One of the drone's two landing legs plugs into this socket under the belly. Crews pull the leg off by hand for transport, and it must only latch the right way round.

Datum: the centre of the face that meets the belly, x outboard, z up. Four M3 screws go up into the frame at x = ±13.5, y = ±15. The leg's axis passes through the datum and leans 23 degrees outboard going down. Its end is a 16 mm spigot, 26 mm long, whose shoulder stops 34 mm down that axis. A sprung 6 mm button sits 18 mm down the axis, faces -y and stands 4 mm out of the spigot; a thumb has to push it in.

In a bad landing the skid pushes up with 200 N, 103 mm outboard of the datum. Mud and rain are normal. 100 a year.

The landing tries to lever the socket off the belly: 200 N, about 85 mm outside the flange's edge, pulls each of the two inner screws with some 270 N. A flange 36 x 40 mm and 4 mm thick spreads that. Flange and post are milled from one block of 6061-T6, so no joint lies in the bend, with 2.6 mm fillets at the post's inboard and outboard roots.

The post is 22 mm across its flats, with bevelled corners below the root. The 16.1 mm bore leaves walls of almost 3 mm, runs 1 mm deeper than the spigot and has a 0.6 mm lead-in.

A single 6.5 mm hole on the -y side means that the leg latches one way only. It sits 0.25 mm off the button's centre, toward the belly. A thumb could not press the button through a full wall, so a 16 mm dish thins the metal there to 1.2 mm and the button stands proud.

The part in FreeCAD (millimetres):

```python
"""Mirrored leg socket."""

import math
import FreeCAD as App
import Part
from FreeCAD import Vector

CLEAR_M3 = 3.4
SIDES = (1, -1)


def square(x, y, centre=(0, 0)):
    return [(centre[0] + i * x, centre[1] + j * y) for j in (-1, 1) for i in SIDES]


LEG_LEAN = 23
FLANGE_X, FLANGE_Y, FLANGE_T, FLANGE_R = 36, 40, 4, 4.5
FLANGE_HOLES = square(13.5, 15)
SOCKET_AF, SOCKET_L, SOCKET_BORE, SOCKET_FLOOR = 22, 34, 16.1, 7
SOCKET_CORNERS, SOCKET_PLINTH, SOCKET_ROOT, SOCKET_MOUTH = 25, 13, 2.6, 0.6  # across the bevelled corners; the square part; its fillets; lead-in
BUTTON_HOLE, BUTTON_PLAY, DISH_D, DISH_ANGLE = 6.5, 0.25, 16, 140  # the dish leaves 1.2 of wall, so that a thumb frees the button
BUTTON_AT = 18


def socket_side(root):
    """Flange and leaning post as seen along y, with that radius where they meet."""
    c, s = math.cos(math.radians(LEG_LEAN)), math.sin(math.radians(LEG_LEAN))
    half = [[(side * FLANGE_X / 2, 0), (side * FLANGE_X / 2, -FLANGE_T), ((FLANGE_T * s + side * SOCKET_AF / 2) / c, -FLANGE_T),
             (SOCKET_L * s + side * SOCKET_AF / 2 * c, side * SOCKET_AF / 2 * s - SOCKET_L * c)] for side in (-1, 1)]
    points = [Vector(x, -SOCKET_AF / 2, z) for x, z in half[0] + half[1][::-1]]
    post = Part.Face(Part.makePolygon(points + points[:1])).extrude(Vector(0, SOCKET_AF, 0))
    roots = [e for e in post.Edges
             if abs(e.CenterOfMass.z + FLANGE_T) < 0.01 and abs(e.CenterOfMass.y) < 0.01
             and abs(e.CenterOfMass.x) < FLANGE_X / 2 - 0.1]
    return post.makeFillet(root, roots)


def socket_axis():
    return App.Placement(Vector(0, 0, 0), App.Rotation(Vector(0, 1, 0), -LEG_LEAN))


def make_leg_socket():
    """The opposite leg's socket, with its button hole at +y; the mirror at the end turns it into this part, with the hole at -y.

    The origin is the middle of the flange's upper face. The one button hole clocks the leg.
    """
    axis = socket_axis()

    flange = Part.makeBox(FLANGE_X, FLANGE_Y, FLANGE_T, Vector(-FLANGE_X / 2, -FLANGE_Y / 2, -FLANGE_T))
    flange = flange.makeFillet(FLANGE_R, [e for e in flange.Edges if e.BoundBox.ZLength > FLANGE_T / 2])
    for x, y in FLANGE_HOLES:
        flange = flange.cut(Part.makeCylinder(CLEAR_M3 / 2, FLANGE_T + 2, Vector(x, y, -FLANGE_T - 1)))
    socket = socket_side(SOCKET_ROOT).fuse(flange).removeSplitter()

    # Cutters, drawn upright and then leaned with the leg
    wide, low = SOCKET_AF + 1, -SOCKET_PLINTH - SOCKET_L
    bevels = Part.makeBox(wide, wide, SOCKET_L, Vector(-wide / 2, -wide / 2, low))
    core = Part.makeBox(SOCKET_CORNERS, SOCKET_CORNERS, SOCKET_L + 2,
                        Vector(-SOCKET_CORNERS / 2, -SOCKET_CORNERS / 2, low - 1))
    bevels = bevels.cut(core.rotated(Vector(0, 0, 0), Vector(0, 0, 1), 45))

    mouth = Vector(0, 0, -SOCKET_L)
    bore = Part.makeCylinder(SOCKET_BORE / 2, SOCKET_L - SOCKET_FLOOR, mouth)
    lead_in = Part.makeCone(SOCKET_BORE / 2 + SOCKET_MOUTH, SOCKET_BORE / 2, SOCKET_MOUTH, mouth)

    button = Vector(0, SOCKET_AF / 2, BUTTON_PLAY - BUTTON_AT)
    inward = Vector(0, -1, 0)
    button_hole = Part.makeCylinder(BUTTON_HOLE / 2, SOCKET_AF / 2, button, inward)
    dish_depth = (DISH_D - BUTTON_HOLE) / 2 / math.tan(math.radians(DISH_ANGLE / 2))
    dish = Part.makeCone(DISH_D / 2, BUTTON_HOLE / 2, dish_depth, button, inward)

    for cutter in (bevels, bore, lead_in, button_hole, dish):
        socket = socket.cut(cutter.transformed(axis.toMatrix()))
    return socket.removeSplitter()


result = make_leg_socket().mirror(Vector(0, 0, 0), Vector(0, 1, 0))
Part.show(result)
```
